A digital video unit rides in the hollow tail of a tilting camera head. This part closes the tail from below and carries the unit. Datum: the unit's centre, x forward, mm.
- Unit: 33.5 square, 16 g, M2 threads on a 25.5 square in its underside. It gives off 8 W and needs air below.
- Opening in the tail: x from -24.6 to 26, y ±20.6. Between y = ±11 it ends at x = 17, where a fork begins.
- The seat lies 1.5 above the tail's underside, with M2 inserts at (-20.5, -16.5) and (22, 16.5).
- With the head parked, a plate lies 0.5 below the tail, so nothing may stand out. A window in the plate, x from -25.5 to 4.5 and y ±13, faces the unit, but a servo 0.5 below the plate covers all of it.
- The unit must come out for service together with this part.
- Flight load on the unit: under 1 N.
- 300 a year.

Heat and the flat underside shape this part; the load of under 1 N doesn't. It is a PA12 plate 1.5 mm thick, flush with the tail, and all six M2 screws are countersunk.

Most of the middle is left out. Two crossed openings of 27 × 17.5 mm lay bare over half of the unit's underside, and the solid corners between them carry its four screws. The unit is screwed to the cover first, and both go in as one, held by the other two screws.

With the head parked, the need for air below is missed: the servo shuts the plate's window, and only gaps of 0.5 mm lead to the openings. No change to the cover cures that. On the ground the head must be tilted whenever the unit gives off its 8 W; 10 degrees lift the unit's centre, 29.5 mm behind the pivot, by 29.5 × sin 10° = 5 mm. Before long flights with the head parked, the unit's temperature has to be measured in that position.

The outline follows the opening with 0.3 mm of play all round, which a printed edge needs. At the front, two ears reach forward beside the fork, and one of them holds the front screw.

Powder printing makes openings and countersinks in one go, and 300 a year wouldn't pay for a mould.

The part in build123d (millimetres):

```python
"""Transmitter cover. X is 0 at the head's pivot, so the unit's centre lies at x = -29.5; Z is 0 at the outer face and runs up towards the unit."""

from functools import cache
from build123d import *

SIDES = (1, -1)  # left, right
M2_CLEAR = 2.2
M2_SINK = 4.5
PRINT_PLAY = 0.3
PIVOT_BEARING = (5, 10, 4)
SEAT_LIP = 0.5
BRACKET_IN = 6
LIP_Y = BRACKET_IN + SEAT_LIP  # two brackets stand in the fork and hold the head's pivot bearings; the left bearing rests on a lip that ends here
BEARING_FACES = (LIP_Y + PIVOT_BEARING[2], -LIP_Y)  # the left face of each pivot bearing
FORK_HALF = BEARING_FACES[0] + 0.5
TAIL_BACK = -55.5
TAIL_HALF = 22
TAIL_WALL = 1.4
COVER_T = 1.5
VTX_X = -29.5
VTX_PITCH = 25.5
COVER_SCREWS = [(VTX_X - 20.5, -16.5), (VTX_X + 22, 16.5)]


def both(*points):
    """Places on the left side, with their twins on the right."""
    return [(x, side * y) for x, y in points for side in SIDES]


def square(pitch, x=0):
    return both((x - pitch / 2, pitch / 2), (x + pitch / 2, pitch / 2))


def outline(corners):
    """A face through corners (x, y) or (x, y, radius)."""
    with BuildSketch() as face:
        with BuildLine():
            FilletPolyline(*[c[:2] for c in corners], radius=[c[2] if len(c) > 2 else 0 for c in corners], close=True)
        make_face()
    flat = face.sketch.face()
    return flat if flat.normal_at().Z > 0 else -flat


def mirrored(half):
    """The corners of a left half, followed by those of the right half."""
    return half + [(c[0], -c[1], *c[2:]) for c in reversed(half) if c[1]]


def cover_outline(play):
    back, front, half = TAIL_BACK + TAIL_WALL + play, VTX_X + 26 - play, TAIL_HALF - TAIL_WALL - play
    return outline(mirrored([(VTX_X + 17 - play, FORK_HALF + play), (front, FORK_HALF + play), (front, half, 1.6), (back, half, 1.6)]))


@cache
def make_transmitter_cover():
    with BuildPart() as cover:
        with BuildSketch():
            add(cover_outline(PRINT_PLAY))
            with Locations((VTX_X, 0)):
                for angle in (0, 90):  # the case's underside lies open to the air
                    RectangleRounded(27, 17.5, 2, rotation=angle, mode=Mode.SUBTRACT)
        extrude(amount=COVER_T)
        with Locations(*[Plane((x, y, 0), z_dir=(0, 0, -1)) for x, y in COVER_SCREWS + square(VTX_PITCH, VTX_X)]):
            CounterSinkHole(M2_CLEAR / 2 + 0.15, M2_SINK / 2, counter_sink_angle=90)
    return cover.part


result = make_transmitter_cover()
```
